- A rover's wheel arm swings on a square steel tube, which must turn in round ball bearings. This part joins tube and bearing.
- Tube: 12 square outside, corner radius 2.5, with a 3.4 mm cross hole.
- Bearing: 20 x 32 x 7, with an inner ring 23.8 across. Its outer ring sits in a block.
- Datum: the bearing's face toward the arm, flush with the block. The bearing reaches 7 away from the arm; the tube's cross hole lies 4.5 toward the arm.
- Radial load up to 500 N. The arm swings through 45 degrees at 5 degrees a second.
- Wet mud.
- 16 a year.

The movement is slow and all of it happens in the bearing, so this sleeve only has to fit and carry pressure. On the journal that is 500 N / (20 x 7 mm) = 3.6 MPa, which solid PETG bears. Printing also gives the square bore directly, which would be awkward to cut in metal.

The bore is 12.2 square, for a close fit on the tube. The journal is printed with stock and skimmed on a lathe to 20.08, a light press in the bearing.

On the arm's side a collar 23.5 across and 9 long stops the bearing. It is smaller than the 23.8 inner ring, so it doesn't rub on the seal. Two flats, 20.2 apart, seat the head and nut of an M3 bolt that passes through collar and tube and fixes the sleeve along the tube.

The collar stands on the bed and the journal points up. Chamfers of 0.5 lead in tube and bearing.

The part in CadQuery (millimetres):

```python
"""Pivot sleeve. Makes the square shaft round for its bearing, which stands on z = 0."""

import cadquery as cq

PLAY = 0.2  # across the bore, so 0.1 a side of the tube
PRESS = 0.08  # on the diameter, where the bearing is pressed on the skimmed journal
SHAFT = 12
SHAFT_R = 2.5
CLEAR_3 = 3.4
PIVOT_BEARING = (20, 32, 7, 23.8)  # 6804-2RS
SLEEVE_D, SLEEVE_L, SLEEVE_FLATS = 23.5, 9, 20.2

journal = (
    cq.Workplane("XY")
    .circle((PIVOT_BEARING[0] + PRESS) / 2)
    .extrude(PIVOT_BEARING[2])
    .faces(">Z")
    .edges()
    .chamfer(0.5)
)
bore = (
    cq.Workplane("XY")
    .box(SHAFT + PLAY, SHAFT + PLAY, 2 * SLEEVE_L)
    .edges("|Z")
    .fillet(SHAFT_R - 0.5)
)
sleeve = (
    cq.Workplane("XY")
    .circle(SLEEVE_D / 2)
    .extrude(-SLEEVE_L)
    .intersect(cq.Workplane("XY").box(2 * SLEEVE_D, SLEEVE_FLATS, 4 * SLEEVE_L))
    .union(journal)
    .cut(bore)
)
sleeve = sleeve.newObject(sleeve.faces("<Z").val().innerWires()).edges().chamfer(0.5)
sleeve = sleeve.cut(
    cq.Workplane("XZ", origin=(0, 0, -SLEEVE_L / 2))
    .circle(CLEAR_3 / 2)
    .extrude(SLEEVE_D, both=True)
)

result = sleeve
```
